This is the round side wall of a floor grinder's dust shroud. Heights are from the floor; angles run from the machine's right side towards its rear.

A spun steel cover, 696 mm outside and 3 mm thick, ends at 205 mm; the wall carries on down from its edge. A rubber skirt is strapped round the wall and reaches from the floor to 125 mm. Inside, a drum of 614 mm turns above 115 mm, and the grinding plates sweep 678 mm up to 32 mm.

Two dust tubes, 50 mm outside and 46 mm inside, stand on the wall at 36° and 144°, 168 mm up. They are cut at 45° and lean to the rear, rising at 35° as seen square onto the wall (24° to the floor). A water fitting with an M12 stud sits at 108°, 170 mm up. Two M6 screws go at −17° and −92°, 140 mm up.

Expect dust, slurry and bumps. 300 a year.

The wall meets the cover edge to edge, so it takes the same 696 mm outside and 3 mm thickness. It runs from 205 down to 80 mm. The skirt then has 45 mm of steel to be strapped to, and the rigid rim stays 80 mm clear of the floor.

A hoop 125 mm high is a strip of S235, laser-cut and rolled. All openings are cut while it is flat. The seam lies at the front with a gap of 0.5 mm.

A 46 mm bore cut at 45° opens to 46 / cos 45° = 65 mm. The dust ports are therefore ovals (ellipses) of 64 x 45 mm, turned to the tubes' lean of 35°. They stay inside the bore and leave a ledge of about 0.5 mm all round, so the tubes' walls have metal under their whole thickness and are welded there. Slots of 64 x 46 mm would barely carry them: a slot's ends are fuller than the bore's oval, so at four shoulders it would run about 1.7 mm under the tube's 2 mm wall and leave it only 0.3 mm to stand on. The tubes' cuts are flat and the wall is round, so the weld also has to fill up to 1.5 mm at their sides. The water fitting gets a 13.5 mm hole, and the two screws 6.6 mm.

The part in FreeCAD (millimetres):

```python
"""Shroud wall. z = 0 is its lower edge, 80 mm above the floor; x points to the machine's right and y to its rear."""

import math
import FreeCAD as App
import Part
from FreeCAD import Vector

SHROUD_D = 696
SHROUD_Z = 80
SHROUD_T = 3
SHROUD_WALL_TOP = 205
SHROUD_SCREW_TURNS, SHROUD_SCREW_Z = (-17, -92), 140
PORT_TURN = 36
PORT_Z = 168
PORT_OVAL = (64, 45)  # inside the tube's mitred bore, which is 65 x 46
PORT_LEAN = 35
WATER_TURN = 108
WATER_Z = 170
CLEAR = {3: 3.4, 4: 4.5, 5: 5.5, 6: 6.6, 8: 9, 10: 11, 12: 13.5}


def polar(radius, angle, centre=(0, 0)):
    return (centre[0] + radius * math.cos(math.radians(angle)), centre[1] + radius * math.sin(math.radians(angle)))


SEAM = 0.5


def hoop(d, height):
    """A strip rolled into a ring, with its seam on -y."""
    strip = Part.makeCylinder(d / 2, height).cut(Part.makeCylinder(d / 2 - SHROUD_T, height))
    gap = Part.makeCylinder(d, height, Vector(0, 0, 0), Vector(0, 0, 1), math.degrees(2 * SEAM / d))
    gap.rotate(Vector(0, 0, 0), Vector(0, 0, 1), 270 - math.degrees(SEAM / d))
    return strip.cut(gap)


PORTS_AT = ((180 - PORT_TURN, 180 - PORT_LEAN), (PORT_TURN, PORT_LEAN))  # left and right: the angle round the shroud, and that of the oval
WALL_HOLES = [(WATER_TURN, WATER_Z, CLEAR[12]), *[(turn, SHROUD_SCREW_Z, CLEAR[6]) for turn in SHROUD_SCREW_TURNS]]


def on_wall(turn, z):
    """The placement that touches the shroud's wall there, with x round it and y up."""
    x_dir = Vector(*polar(1, turn + 90), 0)
    z_dir = Vector(*polar(1, turn), 0)
    return App.Placement(Vector(*polar(SHROUD_D / 2, turn), z), App.Rotation(x_dir, Vector(0, 0, 1), z_dir, "ZXY"))


wall = hoop(SHROUD_D, SHROUD_WALL_TOP - SHROUD_Z)
for turn, lean_to in PORTS_AT:
    oval = Part.Ellipse(Vector(0, 0, -10), PORT_OVAL[0] / 2, PORT_OVAL[1] / 2)
    port = Part.Face(Part.Wire([oval.toShape()])).extrude(Vector(0, 0, 20))
    lean = App.Placement(Vector(0, 0, 0), App.Rotation(Vector(0, 0, 1), lean_to))
    port.Placement = on_wall(turn, PORT_Z - SHROUD_Z) * lean
    wall = wall.cut(port)
for turn, z, d in WALL_HOLES:
    hole = Part.makeCylinder(d / 2, 20, Vector(0, 0, -10))
    wall = wall.cut(hole.transformed(on_wall(turn, z - SHROUD_Z).toMatrix()))

result = wall
Part.show(result)
```
